One side of a robot's wrist swings on this part, which also holds the fixed ring of the reducer that drives the swing with up to 29 N·m. From the inner face of the wrist bearing outward along the bend axis, the 60 mm bearing bore spans 0 to 10 mm with a 0.5 mm shim on it; the forearm's cheek has a 68 mm bore from 11 to 19.5 mm and then an 85 mm recess, with four M4 threads on a 76.5 mm circle. The reducer's ring, 60 mm across, lies from 12 to 17 mm under a 5 mm cap, both held by eight M3 screws on a 54 mm circle, while its 43 mm cup turns inside; the part must come out again for service, and 500 are built each year.

Bearing, cheek and reducer must share one axis, so all three seats are on one turned piece. The outside steps from 59.98 mm for the bearing to a 65 mm shoulder for the shim, then 67.98 mm for the cheek, and ends in an 84 mm flange, 3 mm thick. Inside, a 60 mm bore takes ring and cap, and a 46 mm bore leaves the cup 1.5 mm all round.

The tight spot is the M3 threads: only 1.5 mm of wall remains between them and the bearing seat. That decides for C45 instead of aluminium. Steel also expands with the bearing and the reducer's ring. The torque asks little of the screws: 29 / 0.027 / 8 = 134 N sideways at each, which friction of 0.15 holds from a clamp force of 134 / 0.15 = 0.9 kN. It is the clamp force that loads the threads, and an M3 screw gives about 2 kN even in class 8.8.

Two M4 jacking threads in the flange push the housing out of cheek and bearing. It is turned from tube, drilled, tapped and blackened.

The model, in FreeCAD:

```python
"""Bend housing."""

import math

import FreeCAD as App
import Part
from FreeCAD import Vector

SLIP = 0.02  # the clearance of bearing rings that slide, and of the strain-wave sets' pilots
PITCH = {3: 0.5, 4: 0.7, 5: 0.8, 6: 1, 8: 1.25, 10: 1.5, 12: 1.75, 16: 2}
TAP_DRILL = {3: 2.5, 4: 3.3, 5: 4.2, 6: 5, 8: 6.8, 10: 8.5, 12: 10.2, 16: 14}
CLEAR = {3: 3.4, 4: 4.5, 5: 5.5, 6: 6.6, 8: 9, 10: 11, 12: 13.5, 16: 18}
CHEEK_BORE, CHEEK_SEAT = 68, 43.5
WRIST_SIDE = 34
WAVE_17_D, WAVE_17_RING_T, WAVE_17_CIRCLE = 60, 5, 54
BEND_BEARING = (60, 78, 10)
BEND_WAVE_Y = 41
SHIM = 0.5  # nominal; picked from 0.2 to 0.8 in steps of 0.05 to set the wrist's preload and the flexspline's length


def bolt_circle(d, count, first=0, z=0):
    angles = [math.radians(first + 360 * k / count) for k in range(count)]
    return [Vector(d / 2 * math.cos(a), d / 2 * math.sin(a), z) for a in angles]


def turned(profile):
    """A revolve of points in the XZ plane."""
    face = Part.Face(Part.makePolygon(profile + profile[:1]))
    return face.revolve(Vector(0, 0, 0), Vector(0, 0, 1), 360)


def steps(outside, inside, chamfer=0.3):
    """A turned profile from lists of (diameter, z where it ends), with the outer corners chamfered, except where a step is too short for it."""
    def side(stages):
        zs = [0] + [z for _, z in stages]
        return [Vector(d / 2, 0, z) for k, (d, _) in enumerate(stages) for z in zs[k:k + 2]]
    points = side(outside) + side(inside)[::-1]
    profile = []
    for k, p in enumerate(points):
        a, b = points[k - 1] - p, points[(k + 1) % len(points)] - p
        eased = a.cross(b).y > 0 and min(a.Length, b.Length) > 2.4 * chamfer
        profile += [p + a * (chamfer / a.Length), p + b * (chamfer / b.Length)] if eased else [p]
    return profile


def tapped_hole(d, depth):
    """The cutter of a tapped hole that goes down from the origin, with its tap drill's tip."""
    r, drilled = TAP_DRILL[d] / 2, depth + 2 * PITCH[d]
    tip = drilled + r * math.tan(math.radians(20))
    return turned([Vector(0, 0, 0), Vector(d / 2, 0, 0), Vector(d / 2, 0, -depth), Vector(r, 0, -depth), Vector(r, 0, -drilled), Vector(0, 0, -tip)])


CHEEK_CIRCLE = 76.5
BEND_BEARING_Y = WRIST_SIDE - BEND_BEARING[2]
CHEEK_FLANGE_T = 3


def cheek_housing(bearing):
    """The outside that both housings in the cheeks share, from the inner face of the wrist bearing."""
    bore, _, width = bearing
    seat = CHEEK_SEAT - WRIST_SIDE + width
    return [(bore - SLIP, width + SHIM), (bore + 5, width + 1), (CHEEK_BORE - SLIP, seat), (84, seat + CHEEK_FLANGE_T)]


BEND_RING_Z = BEND_WAVE_Y - WAVE_17_RING_T - BEND_BEARING_Y
outside = cheek_housing(BEND_BEARING)
top = outside[-1][1]
housing = turned(steps(outside, [(46, BEND_RING_Z), (WAVE_17_D, top)]))

# screws and jacking threads, through the flange
under = top - CHEEK_FLANGE_T - 1
cutters = [Part.makeCylinder(CLEAR[4] / 2, CHEEK_FLANGE_T + 2, p) for p in bolt_circle(CHEEK_CIRCLE, 4, 45, under)]
cutters += [Part.makeCylinder(4 / 2, CHEEK_FLANGE_T + 2, p) for p in bolt_circle(CHEEK_CIRCLE, 2, 0, under)]

# ring screws
ring_screw = tapped_hole(3, 7)
cutters += [ring_screw.translated(p) for p in bolt_circle(WAVE_17_CIRCLE, 8, 22.5, BEND_RING_Z)]

result = housing.cut(cutters)
Part.show(result)
```
